Two arms in a restaurant kitchen travel on an overhead rail. At each end the rail hangs under a short cantilever that points back from the top of a post. Design that cantilever.

- It is welded to the post's rear face, the datum. The post is 50 mm wide, and the joint may be 75 mm high.
- The rail's end pad lies flat against the underside. It has three M8 threads on the centreline, 91, 159 and 225 mm from the post.
- The rail must be able to shift 3 mm in every direction before it is tightened.
- Worst load, with both arms at this end: 1.3 kN down at 165 mm from the post, plus 270 Nm bending the same way.
- Reach up to 380 mm. The far end will be capped.
- Steam, grease and daily wiping.
- 100 a year.

The load bends the root with 1.3 kN x 0.165 m + 270 = about 480 Nm. A 50 x 75 x 5 mm tube on edge has a section modulus near 22 cm³, so it sees some 22 MPa there, and about 25 MPa at the first pair of holes. Strength is ample; the 5 mm wall serves stiffness.

Stock 304 tube suits the kitchen, welds to the post at its full width, and needs only a saw and a drill. It is 343 mm long.

The pad's threads point up, so the screw heads must sit inside the tube. The lower wall has 14 mm holes, which give an M8 screw its 3 mm each way. A thick 23 mm washer still covers such a hole when the screw stands at its edge. The upper wall has 25 mm holes straight above, just wide enough to pass that washer and the tool. They can be plugged afterwards against grease.

CAD program (build123d, mm):

```python
"""Stub. It starts at z = 0 on the post's rear face, and +y points down. The rail's screws pass the +y wall, and are reached through the -y wall.
STUB_REACH and RAIL_Y count from the post's front, 75 mm ahead of its rear face."""

import math
from build123d import *

POST_WIDTH = 50
TUBE_DEPTH = 75
STUB_WALL = 5
STUB_REACH = 420
CAP_THICK = 2
RAIL_Y = 200
PAD_SCREWS = [(0, -34), (0, 34), (0, 100)]
PLUG_D = 25
PAD_HOLE = 14
CENTRE = [(0, 0)]
XY = Plane.XY


def chamfered(points):
    """A closed outline; a third number chamfers that corner."""
    out = []
    for before, point, after in zip(points[-1:] + points[:-1], points, points[1:] + points[:1]):
        if len(point) == 2:
            out.append(tuple(point))
            continue
        for other in (before, after):
            share = point[2] / math.dist(point[:2], other[:2])
            out.append((point[0] + (other[0] - point[0]) * share, point[1] + (other[1] - point[1]) * share))
    return out


def turn(outline, on=XY, at=CENTRE, mode=Mode.ADD):
    """Revolves an outline of (diameter, z) about the plane's normal, at each place."""
    points = chamfered([(p[0] / 2, *p[1:]) for p in outline])
    solid = Solid.revolve(Face(Wire.make_polygon([(r, 0, z) for r, z in points])), 360, Axis.Z)
    add([solid.moved(on.location * Pos(x, y)) for x, y in at], mode=mode)


def boss(on, d, z0, z1, at=CENTRE, end_d=None, mode=Mode.ADD):
    turn([(0, z0), (d, z0), (end_d or d, z1), (0, z1)], on, at, mode)


def hole(on, d, z0, z1, at=CENTRE):
    boss(on, d, z0, z1, at, mode=Mode.SUBTRACT)


def tube(width, depth, wall, length, corner=None):
    corner = corner or wall
    with BuildPart() as part:
        with BuildSketch():
            RectangleRounded(width, depth, corner)
            if corner > wall:
                RectangleRounded(width - 2 * wall, depth - 2 * wall, corner - wall, mode=Mode.SUBTRACT)
            else:
                Rectangle(width - 2 * wall, depth - 2 * wall, mode=Mode.SUBTRACT)
        extrude(amount=length)
    return part.part


STUB = (POST_WIDTH, TUBE_DEPTH, STUB_WALL, STUB_REACH - TUBE_DEPTH - CAP_THICK)
STUB_HOLES = [RAIL_Y + y - TUBE_DEPTH for _, y in PAD_SCREWS]

stock = tube(*STUB)
with BuildPart() as part:
    add(stock)
    for d, side in ((PAD_HOLE, 1), (PLUG_D, -1)):
        hole(Plane.ZX, d, 0, side * TUBE_DEPTH / 2, [(z, 0) for z in STUB_HOLES])

result = part.part
```
